Inside a robot's elbow, a harness in a cloth sleeve of 42 mm bore needs a fixed point to be tied to. Take as zero the point on the machined seat face directly under the sleeve's axis. The axis runs 26 mm above that face. Two M4 threads lie 36.5 and 45.5 mm to the right, looking along the sleeve toward the tie with the face below, on a raised seat 14 mm wide. The tie has to sit 16 mm further along the sleeve than the threads. A cover leaves 48 mm of height. When the elbow swings, allow for a pull of 50 N at the tie in any direction. The place is dry and closed. One per robot, 1,500 a year.

The tie belongs 16 mm away from the line of the screws, so a plain angle won't reach it. I cut an L from 3 mm steel with a flag at the top of its upright. The foot is 12 mm wide and 30 mm long, with two 4.5 mm holes. The upright stands 21.5 mm from the sleeve's axis, just beside the cloth. The flag is 14 mm high, centred on the axis at 26 mm, and reaches 24 mm along the sleeve, so the tie has metal on both sides. On plain edges a 50 N pull along the sleeve could slide the tie 8 mm and off the free end, so the flag has a notch 6 mm wide and 2 mm deep in both its top and bottom edges, centred 16 mm along, whose sides hold the tie. The flag's sharp edges are broken before plating where tie and cloth touch them. A 50 N pull bends the upright by 50 × 26 = 1,300 N mm, or 72 MPa in its 12 × 3 mm section. Pulled the same way, the 16 mm offset also twists it, with about 26 MPa of shear. Flag and upright share one plane, so a laser-cut blank needs only one bend. It is zinc plated.

CAD program (CadQuery, mm):

```python
"""Tie post. Its origin lies on the seat face, 21.5 mm from the brief's zero toward the threads: x runs on past the threads, y along the sleeve toward the tie, z up from the face."""

import cadquery as cq

CLEAR = {3: 3.4, 4: 4.5, 5: 5.5, 6: 6.6, 8: 9, 10: 11, 12: 13.5, 16: 18}
PLATE_T = 3

TIE_POST_HOLES = (15, 24)
TIE_POST_WIDE = 12
TIE_POST_HIGH = 33
TIE_POST_FLAG = (24, 14)  # long and high; its sharp edges are broken where tie and cloth touch them
TIE_NOTCH_AT, TIE_NOTCH_WIDE, TIE_NOTCH_DEEP = 16, 6, 2  # the tie's place along the flag, and the notches that keep it there
TIE_POST_FOOT = TIE_POST_HOLES[1] + 6

bracket = (
    cq.Workplane("XZ")
    .moveTo(0, TIE_POST_HIGH)
    .lineTo(0, 2 * PLATE_T)
    .tangentArcPoint((2 * PLATE_T, 0), relative=False)
    .lineTo(TIE_POST_FOOT, 0)
    .lineTo(TIE_POST_FOOT, PLATE_T)
    .lineTo(2 * PLATE_T, PLATE_T)
    .tangentArcPoint((PLATE_T, 2 * PLATE_T), relative=False)
    .lineTo(PLATE_T, TIE_POST_HIGH)
    .close()
    .extrude(TIE_POST_WIDE / 2, both=True)
)

flag = cq.Workplane("XY", origin=(0, 0, TIE_POST_HIGH - TIE_POST_FLAG[1])).box(
    PLATE_T, TIE_POST_FLAG[0], TIE_POST_FLAG[1], centered=False
)

notches = (
    cq.Workplane("YZ", origin=(-1, 0, 0))
    .pushPoints([(TIE_NOTCH_AT, edge) for edge in (TIE_POST_HIGH - TIE_POST_FLAG[1], TIE_POST_HIGH)])
    .rect(TIE_NOTCH_WIDE, 2 * TIE_NOTCH_DEEP)
    .extrude(PLATE_T + 2)
)

result = (
    bracket.union(flag)
    .cut(notches)
    .copyWorkplane(cq.Workplane("XY", origin=(0, 0, PLATE_T)))
    .pushPoints([(u, 0) for u in TIE_POST_HOLES])
    .hole(CLEAR[4])
)
```
